This body holds three 400 V, 80 A poles at 24 mm pitch in front of a contactor's magnet, insulates them and leads arc gas away from the operator. From the middle pole's centre and the joint with the base, six 12 × 3 mm copper bars lie 31 mm up, from y = 8 to 47 mm toward each end, with M4 screws from below at 26; steel terminal cages 17.6 mm wide and 14 mm long stand at y = 40, height 27, and pass on 12 N m. A carrier with three 17 × 11.2 mm columns and, above them, a flag 6 mm thick that reaches x = 11.5 mm goes in from below and slides 7 mm through the middle, arc chutes 20 mm wide fill y = 12.5 to 26.3, the lid lands at 57 mm, the armature stops on 14 × 5 mm cushions at y = ±15, height 9.8, the coil needs holding down at −9, terminal shrouds snap on at the ends, and a signalling section clips to the right side, with a finger that reaches in to the carrier at height 19 to 23.5 and moves with it; 100,000 a year, for dry cabinets.

So many seats, guides and snap points in one insulating part call for injection moulding. Flame-retardant polyamide with 30% glass is stiff enough for the terminals and tough enough for snaps.

A 2.5 mm floor parts the poles from the magnet. Unbroken walls, 3.6 mm thick at the floor, part the phases; the right one steps round the carrier's flag and is 3.3 mm thick there. Barriers run on 16.5 mm past the cages.

The terminal torque sets the bar seats. Each cage stands in a socket with 0.1 mm of play a side. Alone, it would resist 12 N m over its 14 mm length, with 12 / 0.014 = 860 N on the plastic. Two cheeks hold the bar's inner end, 29 mm from the cage's centre, where the full torque would press with only 12 / 0.029 = 410 N. But the bar has 0.4 mm of play a side in the cage's 12.8 mm window and could turn 3.3° there, while the cage meets its socket after 0.8°. The cheeks therefore get only what friction passes on, and the socket must bear up to 860 N; the first mouldings have to prove this at 12 N m.

Shafts beside each bar take arc gas down through the floor, and ducts let it out under the terminals.

Below the floor, ribs guide the carrier and reach 9 mm past the joint to hold the coil down, so the coil needs no screws of its own.

The part in FreeCAD (millimetres):

```python
"""Housing. z = 0 is the mounting plane, 54 mm below the joint with the base."""

from math import radians, tan

import FreeCAD as App
import Part
from FreeCAD import Vector

DRAFT, WALL, PLAY = 0.6, 2.2, 0.3
BOTH = (-1, 1)
PITCH, HALF_W, WIDTH, HALF_L, TOP = 24, 36.5, 85, 63.5, 130
POLES = (-PITCH, 0, PITCH)
RIGHT = WIDTH - HALF_W
MID = RIGHT - WIDTH / 2
SPLIT, DECK, LID_Z, COVER_Z, BARRIER_TOP = 54, 83, 111, 119, 121
BODY_Y = 44
LID_Y = 32.5
LID_T = 2
FACE_Y = 50.5
CHEEK_Y = 56.5
BARRIER_T, FORK_W, FORK_GAP, FORK_Z, SHELF_Z, SPUR_Z, JAMB_Y = 3.6, 7.4, 2.6, 109.5, 66, 63, 49
BAY_W = 24
SIDE_SLOTS, SIDE_SLOT_W = ((-16, 5), (0, 12), (16, 5)), 4  # place and height
BODY_SCREWS = ((18.8, -53.5), (-5, 53.5))  # clear of the way to the panel screws
LID_SCREWS = ((PITCH / 2, -9), (-PITCH / 2, 9))
SILL_T = 3
CLEAR = 3.8
PLATE_T = 1.5
RAIL_Z = 3.6
BASE_Z = RAIL_Z + PLATE_T
STROKE = 7
WIPE = 2
LEG = 11
CORE_LEGS = 13
ARMATURE_LEGS = 12
CUSHION = (14, 5, 3)
BUFFER_Y = 15
SQUEEZE = 0.5
CORE_Z = BASE_Z + WALL + CUSHION[2] - SQUEEZE
POLE_Z = CORE_Z + LEG + CORE_LEGS
ARMATURE_Z = POLE_Z + STROKE + ARMATURE_LEGS + LEG
FLANGE_Z = 45
GUIDE_X = 14.6
CHAMBER, DECK_T, DECK_Y, END_Y = 10.2, 2.5, 48, 30.5
CAGE_W = 17.6
CAGE_FLOOR = 4
CAGE_SINK = 2
CAGE_Z = DECK - CAGE_SINK
SOCKET = CAGE_W / 2 + 0.1
CAGE_R = 0.8
BAR_W = 12
BAR_T = 3
BAR_SCREW_Y = 26
BAR_SCREW_D = 4
BAR_Z = CAGE_Z + CAGE_FLOOR
TIP_T = 2
TIP_Y = 13
BRIDGE_Z = BAR_Z + BAR_T + 2 * TIP_T + STROKE - WIPE
CHUTE_Y = (12.5, 26.3)
VENT_X, VENT_Z = (BAR_W / 2 + 0.2, CHAMBER), (72, 78.2)
TERMINAL_Y = 40
COLUMN = 8.5
COLUMN_Y = 5.6
BEAM_Y = 8
FLAGS = ((-3, 2), (6.5, 11.5))
FLAG_Y = 3
FINGER_Z = (73, 77.5)
STRIP_RIB_Y = 20
CLIP_X = 34.35
DOWEL_Z = (57, 60)
MOUTH_Z = (BAR_Z + BAR_T, 103)


def pm(half, about=0):
    return about - half, about + half


def block(x, y, z, pull="z"):
    """A moulded wall, rib or pocket. It narrows by the draft from the first to the second value along the pull."""
    # a wedge tapers along its own y, so it is turned about the space diagonal
    u, span, v, turn = {"x": (z, x, y, 240), "y": (x, y, z, 0), "z": (y, z, x, 120)}[pull]
    (u0, u1), (v0, v1) = sorted(u), sorted(v)
    inset = abs(span[1] - span[0]) * tan(radians(DRAFT))
    low, high = (0, inset) if span[1] > span[0] else (inset, 0)
    solid = Part.makeWedge(
        u0 + low, min(span), v0 + low, v0 + high, u0 + high,
        u1 - low, max(span), v1 - low, v1 - high, u1 - high,
    )
    solid.Placement = App.Placement(Vector(0, 0, 0), App.Rotation(Vector(1, 1, 1), turn))
    return solid


def peg(x, y, d, z):
    """A moulded boss or hole along z, of diameter d at the first level."""
    height = abs(z[1] - z[0])
    return Part.makeCone(d / 2, d / 2 - height * tan(radians(DRAFT)), height, Vector(x, y, z[0]), Vector(0, 0, z[1] - z[0]))


def between_faces():
    """The room over the deck that lies behind the faces of both shrouds."""
    return block(pm(HALF_W + 30), pm(FACE_Y + 0.75), (TOP + 20, DECK))


def housing_end(s):
    """Barriers and shelves at the supply end (s = 1) or the load end (s = -1)."""
    root, fork, inside, guide = s * (BODY_Y - 1), FORK_Z, PITCH + CHAMBER, SOCKET + 0.1
    walls, gaps = [], [between_faces()]
    for side in BOTH:
        x = side * PITCH / 2
        walls += [
            block(pm(BARRIER_T / 2, x), (root, s * CHEEK_Y), (SPLIT + 2, fork + 1), "y"),
            block(pm(BARRIER_T / 2, x), (root, s * HALF_L), (SPUR_Z if (s, side) == (-1, 1) else DECK, fork + 1), "y"),
            block(pm(FORK_W / 2, x), (root, s * HALF_L), (fork, BARRIER_TOP), "y"),
            block(pm(PITCH / 2 - guide, x), (root, s * (FACE_Y + 2)), (MOUTH_Z[0], fork + 1), "y"),  # guides hold the shroud's skirts on their barbs
            block((side * inside, side * HALF_W), (root, s * CHEEK_Y), (SPLIT + 2 if side < 0 else DECK - DECK_T, BARRIER_TOP), "y"),
            block((side * (HALF_W - 4.5), side * HALF_W), (root, s * CHEEK_Y), (fork, BARRIER_TOP), "y"),
            block((side * (PITCH + guide), side * (inside + 1)), (root, s * (FACE_Y + 2)), (MOUTH_Z[0], fork + 1), "y"),
        ]
        for face in BOTH:
            gaps.append(block(pm(0.8, x + face * BARRIER_T / 2), (s * HALF_L, s * FACE_Y), (DECK + 0.5, BAR_Z + 0.5), "y"))
        gaps.append(block(pm(FORK_GAP / 2, x), (s * HALF_L, s * FACE_Y), (fork + WALL, TOP), "y"))
    walls.append(block((inside, HALF_W), (root, s * JAMB_Y), (SPLIT + 2, DECK - 1), "y"))
    walls.append(block(pm(HALF_W - 1), (root, s * DECK_Y), (CAGE_Z - DECK_T - 0.2, DECK - 1), "y"))  # the shroud hooks under this
    if s < 0:
        walls.append(block(pm(PITCH / 2), (root, 0.5 - CHEEK_Y), (SHELF_Z, SHELF_Z + WALL), "y"))
        gaps.append(block(pm(0.7, PITCH / 2), (-HALF_L, 2 - HALF_L), (SPUR_Z + WALL, DECK - 3), "y"))
    x, y = BODY_SCREWS[s > 0]
    walls.append(block((MID - BAY_W / 2 if s < 0 else -PITCH / 2, x + 4), (root, y + s * 4.2), (SPLIT, SPLIT + SILL_T), "y"))
    end = walls[0].fuse(walls[1:]).removeSplitter()
    # outer top edges of the forks and cheeks
    edges = [
        e for e in end.Edges
        if e.CenterOfMass.z > BARRIER_TOP - 1 and abs(e.CenterOfMass.y) > FACE_Y and e.BoundBox.YLength < 0.01
    ]
    return end.makeChamfer(2, edges).cut(gaps).removeSplitter()


def screw_holes():
    sills = [peg(x, y, CLEAR, (SPLIT, SPLIT + SILL_T)) for x, y in BODY_SCREWS]
    return sills + [peg(x, s * BAR_SCREW_Y, BAR_SCREW_D + 0.6, (DECK - DECK_T, BAR_Z)) for x in POLES for s in BOTH]


def cage_pockets():
    pockets = [block(pm(SOCKET, x), (s * (LID_Y + PLAY), s * (DECK_Y + 0.5)), (DECK, CAGE_Z)) for x in POLES for s in BOTH]
    return [
        pocket.makeFillet(CAGE_R, [e for e in pocket.Edges if e.CenterOfMass.z < CAGE_Z + 0.1 and e.BoundBox.XLength < 0.01])
        for pocket in pockets
    ]


def vent_shafts(s):
    """Arc gas goes down on both sides of each bar, behind the chute."""
    return [block([x + side * v for v in VENT_X], (s * CHUTE_Y[1], s * END_Y), (DECK, VENT_Z[1] - PLAY)) for x in POLES for side in BOTH]


def vent_ducts(s):
    """It leaves under the terminal, between the barriers and away from the front."""
    return [block([x + side * v for v in VENT_X], (s * BODY_Y, s * CHUTE_Y[1]), VENT_Z, "y") for x in POLES for side in BOTH]


def clip_windows():
    """For the auxiliary housing's two clips and two dowels."""
    clips = [block((HALF_W, CLIP_X - 1), pm(SIDE_SLOT_W / 2, y), pm(1.2, SPLIT + 4 + height), "x") for y, height in SIDE_SLOTS[::2]]
    return clips + [block((HALF_W, CLIP_X - 1), pm(1, s * STRIP_RIB_Y), DOWEL_Z, "x") for s in BOTH]


def chamber_end(s):
    """The wall between the arc chambers and the terminals, and the sockets that take the cages' torque."""
    wall = block(pm(HALF_W - 1), (s * END_Y, s * (LID_Y + PLAY)), (DECK, BARRIER_TOP))
    sockets, gaps = [], []
    for x in POLES:
        gaps.append(block(pm(BAR_W / 2 + 0.55, x), (s * (END_Y - 1), s * (LID_Y + 1.5)), (BARRIER_TOP, BAR_Z)))
        for side in BOTH:
            for y, top in (((END_Y + 0.5, TERMINAL_Y - 3), BARRIER_TOP), ((TERMINAL_Y + 3, DECK_Y - 0.1), BRIDGE_Z)):
                sockets.append(block((x + side * SOCKET, x + side * (PITCH / 2 + 0.45)), (s * y[0], s * y[1]), (DECK, top)))
    return wall.fuse(sockets).cut(gaps).removeSplitter()


under, inside, jog = DECK - DECK_T, PITCH + CHAMBER, FLAGS[1][1] + 0.4

walls = []
for s in BOTH:
    walls.append(block((s * inside, s * HALF_W), pm(CHEEK_Y), (DECK, BARRIER_TOP)))
    walls.append(block(pm(PITCH / 2 - CHAMBER, s * PITCH / 2), pm(CHEEK_Y), (DECK, BARRIER_TOP)))
    walls.append(chamber_end(s))
housing = walls[0].fuse(walls[1:]).removeSplitter()
housing = housing.common(between_faces())

seats = [
    block(pm(WIDTH), pm(END_Y), (BARRIER_TOP, LID_Z)),  # seat of the lid
    block(pm(WIDTH), pm(LID_Y + PLAY), (BARRIER_TOP, COVER_Z - LID_T - 0.1)),
]
for s in BOTH:
    seats.append(block((s * (HALF_W - 1.7), s * WIDTH), pm(LID_Y + PLAY), (BARRIER_TOP, LID_Z)))
housing = housing.cut(seats).removeSplitter()

housing = housing.fuse(block((PITCH / 2, PITCH - COLUMN - PLAY), pm(COLUMN_Y + 1), (DECK, LID_Z)))  # the phase wall steps round the flag
housing = housing.cut(block((COLUMN, jog + PLAY), pm(FLAG_Y + 0.7), (LID_Z, DECK))).removeSplitter()
housing = housing.fuse([
    block(pm(HALF_W), pm(DECK_Y), (DECK, under)),
    block(pm(HALF_W), pm(BODY_Y), (DECK, SPLIT)),
]).removeSplitter()
housing = housing.cut(block(pm(HALF_W - 2), pm(BODY_Y - 2), (SPLIT, under))).removeSplitter()

for s in BOTH:
    ribs, gaps = [], []
    for side in BOTH:
        for y in (COLUMN_Y + 1.25, CHUTE_Y[0] - 1.2):  # ribs guide the carrier and hold the arc chutes
            ribs.append(block(pm(PITCH / 2 - CHAMBER + 3, side * PITCH / 2), pm(1, s * y), (DECK, LID_Z)))
            ribs.append(block((side * (inside - 3), side * (inside + 1)), pm(1, s * y), (DECK, LID_Z)))
        ribs.append(block((side * GUIDE_X, side * (inside + 1)), pm(1.2, s * (BEAM_Y + 1.45)), (under, SPLIT)))  # lower guides, which also hold the bobbin down
        ribs.append(block((side * GUIDE_X, side * (inside - 0.2)), pm(1.2, s * (BEAM_Y + 1.45)), (under, FLANGE_Z)))
        for x in ((VENT_X[0] - 1.8, PITCH - VENT_X[0] + 1.8), (PITCH + VENT_X[0] - 1.8, inside + 1)):  # walls of the vents
            ribs.append(block((side * x[0], side * x[1]), (s * (CHUTE_Y[1] - 2), s * (BODY_Y - 1)), (under, VENT_Z[0] - 2)))
    ribs.append(block(pm(inside + 1), (s * END_Y, s * (BODY_Y - 1)), (under, CAGE_Z - DECK_T)))  # floor under the cages
    # socket of the armature's cushion
    ribs.append(block(pm(CUSHION[0] / 2 + 1.8), pm(CUSHION[1] / 2 + 1.8, s * BUFFER_Y), (under, ARMATURE_Z + 1.2)))
    gaps.append(block(pm(CUSHION[0] / 2 - 0.1), pm(CUSHION[1] / 2 - 0.1, s * BUFFER_Y), (ARMATURE_Z + 1.2, ARMATURE_Z + CUSHION[2])))
    for side in BOTH:
        gaps.append(block((side * 1, side * 6), pm(1.7, s * BUFFER_Y), (ARMATURE_Z + CUSHION[2], under)))
    for x in POLES:  # seats of the fixed bars
        ribs.append(block(pm(BAR_W / 2 + 0.5, x), pm(1, s * TIP_Y), (DECK, BAR_Z)))
        for side in BOTH:  # cheeks at the bar's inner end share the terminal's torque with the socket
            ribs.append(block((x + side * (BAR_W / 2 + 0.05), x + side * (CHAMBER - 2)), pm(1, s * (CHUTE_Y[0] - 1.2)), (DECK, BAR_Z + BAR_T)))
        ribs.append(peg(x, s * BAR_SCREW_Y, 2 * BAR_SCREW_D, (DECK, BAR_Z)))
    housing = housing.fuse(ribs).removeSplitter()
    housing = housing.fuse(housing_end(s)).removeSplitter()
    housing = housing.cut(gaps + vent_shafts(s) + vent_ducts(s)).removeSplitter()

housing = housing.fuse([peg(x, y, 6.6, (DECK, LID_Z)) for x, y in LID_SCREWS]).removeSplitter()
holes = []
for x, y in LID_SCREWS:
    holes.append(peg(x, y, 2.4, (LID_Z, LID_Z - 9)))
    holes.append(peg(x, y, 3.2, (under, LID_Z - 11)))
housing = housing.cut(holes + screw_holes() + cage_pockets() + clip_windows()).removeSplitter()

slots = [block((0, jog), pm(FLAG_Y + 0.4), (under, DECK))]
for x in POLES:
    slots.append(block(pm(COLUMN + PLAY, x), pm(COLUMN_Y + 0.25), (under, DECK)))
for y, height in SIDE_SLOTS:
    slots.append(block(pm(3, -inside), pm(SIDE_SLOT_W / 2, y), (SPLIT, SPLIT + height)))
slots.append(block(pm(3, inside), pm(3.2), (SPLIT, FINGER_Z[1] + 1)))  # way for the slider's finger
housing = housing.cut(slots).removeSplitter()

result = housing
Part.show(result)
```
